- Job: one of two rails that hold the tread of a fixed step, by which riders climb onto a motion seat.
- Datum: middle of the rail's length, at the underside of the tread.
- Below: a welded post, 30 mm fore and aft by 20 mm across, centred on the datum. Its top is 30 mm under the tread.
- Above: a tread 220 mm deep fore and aft, held by two M6 through-bolts at 70 mm either side of the datum, with nuts underneath.
- Both ends get push-in plugs that reach 12 mm inside.
- Load: a 1,000 N footstep over one bolt.
- Indoors, shoes and wet mops.
- Needed: 2 a year.

A footstep over one bolt bends the rail about the face of its post: 1,000 N × 55 mm = 55 N m. The 30 mm between post and tread sets the height, so I stand a 20 × 30 × 2 mm tube on edge. Its 1.34 cm³ gives 41 MPa, low for S355, which also welds readily to the post.

The rail is sawn to 200 mm, so it supports the tread to within 10 mm of each edge. The two 6.6 mm holes go through both walls, because the nuts sit underneath. From hole to tube end there are 27 mm, enough for the plug to stay clear of the bolt.

The part in build123d (millimetres):

```python
"""Step bearer. x runs fore and aft and z up; the origin is the tube's centre, 15 mm below the underside of the tread."""

import math
from build123d import *

def tan(degrees):
    return math.tan(math.radians(degrees))


LIGHT_TUBE = (20, 30, 2, 3)
BEARER_L = 200
STEP_BOLT_X = 70
CLEAR = {3: 3.4, 4: 4.5, 6: 6.6, 8: 9, 12: 13}  # clearance holes, ISO 273


def tube_section(size, x):
    w, h, wall, r = size
    with BuildSketch(Plane.YZ.offset(x)) as section:
        RectangleRounded(w, h, r)
        RectangleRounded(w - 2 * wall, h - 2 * wall, r - wall, mode=Mode.SUBTRACT)
    return section.sketch


def saw_cut(x, mitre=0, bevel=0):
    return Plane((x, 0, 0), z_dir=(1, -tan(mitre), -tan(bevel)))


def sawn_tube(size, start, end, first=(0, 0), last=(0, 0)):
    """Rectangular tube along x; each end has its mitre and bevel."""
    with BuildPart() as tube:
        extrude(tube_section(size, start - size[0] - size[1]), end - start + 2 * (size[0] + size[1]), dir=(1, 0, 0))
        split(bisect_by=saw_cut(start, *first), keep=Keep.TOP)
        split(bisect_by=saw_cut(end, *last), keep=Keep.BOTTOM)
    return tube.part


span = (-BEARER_L / 2, BEARER_L / 2)
bolts = (-STEP_BOLT_X, STEP_BOLT_X)

with BuildPart() as rail:
    add(sawn_tube(LIGHT_TUBE, *span))
    with Locations(*[(x, 0, 0) for x in bolts]):
        Hole(CLEAR[6] / 2)

result = rail.part
```
